Behind the 2 mm side wall of a welded aluminium rover hull, the front wheel's mounting needs a strong threaded backing. Take the wheel motor's axis as datum. The floor's top face is 32.4 mm below it. A cross web, 28.4 mm high, stands on the floor 39 mm to the rear. The nose sheet's inner face is 40.7 mm ahead at floor level and 45.2 mm ahead at the web's top, with a 2 mm inside bend at its foot. The motor's gearbox is 42 mm in diameter and passes through. Two M5 screws come in through the wall, 29 mm either side of the axis and 15 mm below it. When the laden rover hits a wall at walking pace, 800 N on the tyre 183 mm outboard pulls on one of these screws with about 2.5 kN. The yearly need is 40.

A pull of 2.5 kN on one screw would dish a 2 mm wall. I back it with a 6 mm plate, which is 27 times as stiff in bending, and run the plate right up to web, floor and nose so that it can be welded to all of them. The knock then goes into all three as well.

It is 5052 like its neighbours, laser-cut flat. The outline follows the leaning nose, with a 3 mm corner that clears the bend at its foot. Its top is level with the web's.

The gearbox passes through a 21.5 mm radius cradle in the top edge. Nearly 11 mm of metal stays below it, so the plate is continuous from screw to screw. Two 6.4 mm holes take self-clinching M5 nuts, pressed in from the inner face, so that the screws pull them into the plate.

The part in CadQuery (millimetres):

```python
"""Front nut plate. In y and z the origin is the rover's, not the motor's axis, which lies at y = -285, z = 138.9; the nose is toward -y, z is up and x runs through the thickness, from 0 at one face."""

import math
import cadquery as cq


def sin(a):
    return math.sin(math.radians(a))


def cos(a):
    return math.cos(math.radians(a))


SKIN = 1.5  # thickness of the floor and the nose sheet
BEND_R = 2
BELLY_Z = 105
FLOOR_Z = BELLY_Z + SKIN
NOSE = (-340, 188)
CHIN_Y = -327
NOSE_LEAN = math.degrees(math.atan2(CHIN_Y - NOSE[0], NOSE[1] - BELLY_Z))
AXLE_PITCH = 190
AXLES = [(k - 1.5) * AXLE_PITCH for k in range(4)]
TYRE_R = 85
ARM_L = 138
DROOP = 23  # the arms' slope at rest
MOTOR_Z = TYRE_R + ARM_L * sin(DROOP)
END_PLATE_T = 6
NUT_PLATE_TOP = -4
CROSS_WEB_Y = AXLES[-1] - 39
PLATE_SCREWS = [(0, 46), (-29, -15), (29, -15)]
MOTOR_HOLE = 43


def holes_x(d, x0, x1, *at):
    return cq.Workplane("YZ", origin=(x0, 0, 0)).pushPoints(at).circle(d / 2).extrude(x1 - x0)


CLINCH = {3: (4.2, 6.3, 1.5), 4: (5.4, 7.9, 2), 5: (6.4, 8.7, 2)}  # hole, body, height
WEB_TOP = MOTOR_Z + NUT_PLATE_TOP


def end_nut_plate(axle, foot_y, top_y):
    """Inside the wall, from the cross web to the end of the hull: it takes a knock on the wheel into both."""
    web_y = math.copysign(CROSS_WEB_Y, axle)
    return (
        cq.Workplane("YZ")
        .polyline([(web_y, FLOOR_Z), (foot_y, FLOOR_Z), (top_y, WEB_TOP), (web_y, WEB_TOP)])
        .close()
        .extrude(END_PLATE_T)
        .edges(cq.selectors.NearestToPointSelector((END_PLATE_T / 2, foot_y, FLOOR_Z)))
        .fillet(BEND_R + 1)
        .cut(holes_x(MOTOR_HOLE, 0, END_PLATE_T, (axle, MOTOR_Z)))
        .cut(holes_x(CLINCH[5][0], 0, END_PLATE_T, *[(axle + dy, MOTOR_Z + dz) for dy, dz in PLATE_SCREWS[1:]]))
    )


result = end_nut_plate(AXLES[0], *[CHIN_Y + (SKIN - (z - BELLY_Z) * sin(NOSE_LEAN)) / cos(NOSE_LEAN) for z in (FLOOR_Z, WEB_TOP)])
```
